- Purpose: a trim panel on the left front of a robot's base that also holds an ultrasonic sensor.
- Datum: midway between the drive wheels, floor z = 0.
- It lies on the base's given curved skin, a moulded skirt.
- Sensor: two round transducers, 16 mm in diameter and 27 mm apart on a level line. They sit at z 116, about 140 mm left of the centre plane, and look 30° to the left of ahead. The skirt has a window of 56 by 26 mm behind them.
- Room: charging contacts reach 17 mm from the centre plane; a red rim starts at about z 179; the wheel cover begins about 74 mm ahead of the wheels' axis; the skirt ends at about z 32.
- It may stand 5 mm proud at most.
- Scuffs from shoes and luggage; indoors.
- Quantity: 1,000 a year.

The panel must match a curved skirt over its whole back, so it is moulded, in grey ABS, and taped on with a bond line of 0.1 mm. It stands 4 mm proud. Its edge is only 1 mm high and then slopes up over about 9 mm, so that luggage slides over it instead of catching.

The mould opens along the sensor's own direction, 30° to the left. The two holes of 16.1 mm therefore come straight out of the tool without slides, and they hold the transducers square to their line of sight. Round them lies a shallow recess of 49 by 22 mm with round ends, 1.2 mm deep. The sensor is glued in from behind, through the skirt's window.

CAD program (build123d, mm):

```python
"""Left sensor panel."""

import math
from bisect import bisect
from functools import cache
from itertools import accumulate
from build123d import *

BOND = 0.1  # bond line under trims
BASE_BACK_FULLNESS = 2.85
BASE_ROWS = [(32, 234, -239, 259, 2.67), (200, 248, -249, 268, 2.67)]
BASE_SEAM_Y, BASE_DRAFT = 9, 0.013
HEM_TUCK_H = 30
LOWER_HEM_Z, HEM_SLOPE = 231, 0.06
PANEL_OUTLINE = [(4.5, 41, 36, 9), (15, 137, 34, 9), (40, 166, 60, 9), (65.3, 179, 26, 9), (65.8, 120, 50, 9), (61, 52, 55, 9), (34, 44, 60, 9)]
PANEL_PROUD = 4
PANEL_PULL = 30
SONAR_Z, SONAR_ASIDE, SONAR_PITCH, SONAR_D, SONAR_RECESS = 116, 11, 27, 16, (49, 22, 1.2)


def way(turn):
    """The level direction that points out of the robot at that turn."""
    return Vector(math.sin(math.radians(turn)), -math.cos(math.radians(turn)), 0)


def between_rows(rows, at):
    """The sizes at that place, on the one smooth curve through all rows."""
    shares = [math.prod((at - other[0]) / (row[0] - other[0]) for other in rows if other is not row) for row in rows]
    return [sum(share * row[i] for share, row in zip(shares, rows)) for i in range(1, len(rows[0]))]


def oval(turn, fullness):
    """Across and forward on a unit oval: fullness 2 is a circle, 6 nearly a square."""
    across, forward = math.sin(math.radians(turn)), math.cos(math.radians(turn))
    size = (abs(across) ** fullness + abs(forward) ** fullness) ** (1 / fullness)
    return across / size, forward / size


def skin_of(rows, widest_y, back_fullness, tuck=0.0, draft=0.0):
    sizes = cache(lambda z: between_rows(rows, z))

    def place(turn, z):
        half, front, back, fullness = sizes(z)
        ahead = math.cos(math.radians(turn)) > 0
        across, forward = oval(turn, fullness if ahead else back_fullness)
        over_hem = (z - LOWER_HEM_Z + HEM_SLOPE * forward * half) / HEM_TUCK_H
        drawn_in = 1 - tuck / half * max(1 - over_hem, 0) ** 2 * (1 - max(forward, 0) ** 12)
        return Vector(half * across * drawn_in * (1 - draft * forward), widest_y - forward * (widest_y - front if ahead else back - widest_y) * drawn_in, z)
    return place


BASE, REAR_BASE, WHOLE_BASE = [skin_of(BASE_ROWS, BASE_SEAM_Y, BASE_BACK_FULLNESS, draft=draft) for draft in (BASE_DRAFT, -BASE_DRAFT, 0)]


def normal(skin, turn, z, step=0.5):
    return (skin(turn + 0.1, z) - skin(turn - 0.1, z)).cross(skin(turn, z + step) - skin(turn, z - step)).normalized()


def under(skin, turn, z, depth):
    """The point at the same height that lies so deep under the skin."""
    out = normal(skin, turn, z)
    level = Vector(out.X, out.Y, 0)
    return skin(turn, z) - level * (depth / level.length ** 2)


def arc_on(skin, z, first, last, depth, count=16):
    return Edge.make_spline([under(skin, first + (last - first) * k / count, z, depth) for k in range(count + 1)], parameters=list(range(count + 1)))


def joined(*runs):
    """A closed section from curves and points, with straight lines between them."""
    ends = [(run @ 0, run @ 1) if isinstance(run, Edge) else (run, run) for run in runs]
    edges = []
    for k, run in enumerate(runs):
        edges += [run] * isinstance(run, Edge) + [Edge.make_line(ends[k][1], ends[(k + 1) % len(runs)][0])]
    return Wire(edges)


def skin_wall(skin, heights, edges, outer, inner, count=16):
    """A wall between two depths under the skin; edges gives its first and last turn at each height."""
    return Solid.make_loft([joined(arc_on(skin, z, *edges(z), outer, count), arc_on(skin, z, *edges(z)[::-1], inner, count)) for z in heights])


def rounded_path(corners, arc=4.0):
    """Points (turn, z, bevel) along a closed outline with rounded corners, closer together where it bends. arc: mm a degree of turn."""
    flat = [Vector(turn * arc, z, bevel) for turn, z, _, bevel in corners]
    fine = []
    for k, corner in enumerate(flat):
        ends = [corner + (other - corner) * min(corners[k][2] / (other - corner).length, 0.499) for other in (flat[k - 1], flat[(k + 1) % len(flat)])]
        fine += [ends[0] * (1 - t / 16) ** 2 + corner * (2 * t / 16 * (1 - t / 16)) + ends[1] * (t / 16) ** 2 for t in range(17)]
    fine.append(fine[0])
    steps = [b - a for a, b in zip(fine, fine[1:])]
    bends = [math.radians(a.get_angle(b)) for a, b in zip(steps, steps[1:] + steps[:1])]
    run = [0, *accumulate(step.length + 45 * bend for step, bend in zip(steps, bends))]
    count = round(run[-1] / 20)
    spots = [(bisect(run, at := run[-1] * k / count) - 1, at) for k in range(count)]
    points = [fine[i] + steps[i] * ((at - run[i]) / (run[i + 1] - run[i])) for i, at in spots]
    return [(p.X / arc, p.Y, p.Z) for p in points]


def ruled(rings, closed=False, parts=4):
    """A solid of ruled faces through closed rings of points: with flat ends, or closed on itself like a tyre."""
    count = len(rings[0])
    steps = [sum((ring[(k + 1) % count] - ring[k]).length for ring in rings) / len(rings) for k in range(count)]
    cuts = [count * k // parts for k in range(parts + 1)]

    def curves(ring):
        def heading(k):
            before, after = steps[k - 1], steps[k]
            return ((ring[k] - ring[k - 1]) * (after / before) + (ring[(k + 1) % count] - ring[k]) * (before / after)) / (before + after)
        return [Edge.make_spline([ring[k % count] for k in range(a, b + 1)], [heading(a), heading(b % count)], parameters=[0, *accumulate(steps[a:b])], scale=False)
                for a, b in zip(cuts, cuts[1:])]
    edges = [curves(ring) for ring in rings]
    faces = [Face.make_surface_from_curves(a, b) for one, other in zip(edges, edges[1:] + edges[:closed]) for a, b in zip(one, other)]
    return Solid(Shell(faces + ([] if closed else [Face(Wire(edges[0])), Face(Wire(edges[-1]))])))


def tunnel(rings, along):
    """A ruled solid through rings, which runs on along that direction beyond the first and against it beyond the last."""
    far, near = max(p.dot(along) for p in rings[0]) + 25, min(p.dot(along) for p in rings[-1]) - 25
    return ruled([[p + along * (far - p.dot(along)) for p in rings[0]], *rings, [p + along * (near - p.dot(along)) for p in rings[-1]]])


def ring_on(skin, path, inset, depth, share=0.0):
    """A clockwise path on the skin, moved inward by inset and by a share of its bevel's width, and sunk by depth."""
    points = [skin(turn, z) for turn, z, _ in path]
    ring = []
    for k, (turn, z, bevel) in enumerate(path):
        out = normal(skin, turn, z)
        inward = (points[(k + 1) % len(path)] - points[k - 1]).cross(out).normalized()
        ring.append(points[k] + inward * (inset + share * bevel) - out * depth)
    return ring


def turn_at(skin, z, pull, aside, depth=0.0):
    """The turn at which a line along pull, aside of the robot's upright axis, meets the skin at that height and depth."""
    across, low, high = way(pull + 90), pull - 89, pull + 89
    for _ in range(24):
        turn = (low + high) / 2
        low, high = (turn, high) if (under(skin, turn, z, depth) if depth else skin(turn, z)).dot(across) < aside else (low, turn)
    return turn


def on_skin(skin, z, pull, aside, depth):
    return under(skin, turn_at(skin, z, pull, aside, depth), z, depth)


def peg(at, along, d, length, draft=1.0):
    """A round stud or core pin with draft, d across at its start."""
    return Solid.make_cone(d / 2, d / 2 + length * math.tan(math.radians(draft)), length, Plane(at, z_dir=along))


def tapered(sections):
    """A ruled solid through flat sections, each (plane, width, height, corner radius)."""
    with BuildPart() as solid:
        for plane, width, height, radius in sections:
            with BuildSketch(plane):
                SlotOverall(width, height) if 2 * radius >= height else RectangleRounded(width, height, radius)
        loft(ruled=True)
    return solid.part


def facing(at, out):
    """The plane at a point that looks along out, with its x level."""
    return Plane(at, x_dir=Vector(0, 0, 1).cross(Vector(out)), z_dir=out)


SONAR_PLANE = facing(on_skin(BASE, SONAR_Z, PANEL_PULL, SONAR_ASIDE, -PANEL_PROUD), way(PANEL_PULL))


@cache
def make_left_sensor_panel():
    path = rounded_path(PANEL_OUTLINE)
    length, height, depth = SONAR_RECESS
    with BuildPart() as panel:
        add(skin_wall(BASE, (25, 195), lambda z: (0, 72), -PANEL_PROUD, -BOND))
        add(tunnel([ring_on(BASE, path, 0, -PANEL_PROUD - 0.9, 1.3), ring_on(BASE, path, 0, -1), ring_on(BASE, path, 0.1, 3)], way(PANEL_PULL)), mode=Mode.INTERSECT)
        add(tapered([(SONAR_PLANE.offset(out), length + grow, height + grow, height) for out, grow in ((-5, -1), (2, 1))]) & skin_wall(BASE, (90, 140), lambda z: (22, 44), -9, depth - PANEL_PROUD, 6), mode=Mode.SUBTRACT)
        add([peg(SONAR_PLANE.from_local_coords((x, 0, 1)), -SONAR_PLANE.z_dir, SONAR_D + 0.1, 10, 0.6) for x in (-SONAR_PITCH / 2, SONAR_PITCH / 2)], mode=Mode.SUBTRACT)
    return panel.part


result = make_left_sensor_panel()
```
